- Keeps live solder pins and a ring-shaped circuit board from flashing over to an earthed motor housing.
- Datum: the rear end face of the stator.
- The housing's bore is 54 mm across, from the stator to 11.5 mm behind it, where it widens. The next part in the bore starts at 13 mm.
- The board is 52.6 mm across, and lies 6.6 to 8.2 mm behind the datum. Pins reach 8.6.
- Tapped holes break into the bore up to 9.3 mm behind the datum.
- Three cores, 1.6 mm thick and side by side, enter through the bore's top 10 mm behind the datum. The row is 5.2 wide, with its middle 5 mm to one side.
- Housing near 90 °C; 1500 V test. 20,000 a year.

Between board and bore there is only 0.7 mm, so a moulded sleeve has no room. I use 0.25 mm film, a polyester and aramid laminate with its own adhesive. That still leaves 0.45 mm of air round the board, or 0.2 where the film laps.

It is cut as a flat strip on a steel-rule die and rolled hot into a ring, which needs no mould. The seam is lapped, so there is no open slit, and it lies opposite the cores.

The ring is 12 mm long. It starts at the stator, passes the pin tips by 3.4 mm, covers the tapped holes from the stator back, and ends 1 mm before the next part. A notch 6 wide and 3 deep in the rear edge lets in the row of cores. The ring goes in first, and the cores are then led through the notch.

The part in FreeCAD (millimetres):

```python
"""Bore liner. Lies between the live pins and the housing, under its screw holes too; the phase cores pass its notch."""

import FreeCAD as App
import Part
from FreeCAD import Vector

stator_d = 54
window_y = 5
bore_liner_t, bore_liner_len, bore_liner_notch = 0.25, 12, (6, 3)


def tube(outside, inside, length):
    ring = Part.makeCylinder(outside / 2, length)
    return ring.cut(Part.makeCylinder(inside / 2, length + 2, Vector(0, 0, -1)))


liner = tube(stator_d, stator_d - 2 * bore_liner_t, bore_liner_len)
notch = Part.makeBox(
    bore_liner_notch[0],
    6,
    bore_liner_notch[1] + 1,
    Vector(window_y - bore_liner_notch[0] / 2, stator_d / 2 - 3, bore_liner_len - bore_liner_notch[1]),
)
liner = liner.cut(notch)

result = liner
Part.show(result)
```
